A vacuum reservoir welded from 6 mm mild steel needs four threaded connections: two on its front, one on top for a vacuum switch and one underneath for draining. One boss should serve all four.

- Each sits at a 22 mm hole in a flat wall.
- The fittings have male G3/8 threads up to 10 mm long, and seal on a flat face under their hexagons, the largest 26 mm across flats.
- Inside is up to 0.8 bar below atmosphere, so the joint with the wall must be airtight.
- At the drain, nothing may stand up inside and hold back water.

The reservoir is painted after welding. We make 60 reservoirs a year, so 240 bosses.

The 6 mm wall is too thin for a 10 mm long thread, so the boss adds depth. It stands 10 mm high outside, with a 4 mm spigot in the wall: 14 mm of G3/8 thread in all.

The spigot measures 21.7 mm in the 22 mm hole and so centres the boss for welding. It ends 2 mm short of the wall's inner face, and water can run to the drain.

The outside diameter is 30 mm. With a 1 mm chamfer that leaves a flat 28 mm wide for the seal, and a full edge at the foot for an airtight fillet weld all round.

It is turned and tapped from S235 bar, which welds well to the reservoir. Welding can warp the sealing face, so that is faced afterwards and kept free of paint.

The part in CadQuery (millimetres):

```python
"""Port boss."""

import cadquery as cq

G38 = 16.66
BOSS_D = 30
BOSS_H = 10
BOSS_SPIGOT = 4
BOSS_SPIGOT_D = 21.7

boss = (
    cq.Workplane("XY")
    .circle(BOSS_D / 2)
    .extrude(BOSS_H)
    .faces(">Z")
    .edges()
    .chamfer(1)
)
spigot = (
    cq.Workplane("XY")
    .circle(BOSS_SPIGOT_D / 2)
    .extrude(-BOSS_SPIGOT)
    .faces("<Z")
    .edges()
    .chamfer(0.5)
)

result = (
    boss.union(spigot)
    .faces(">Z")
    .workplane(origin=(0, 0, BOSS_H))
    .hole(G38)  # G3/8
)
```
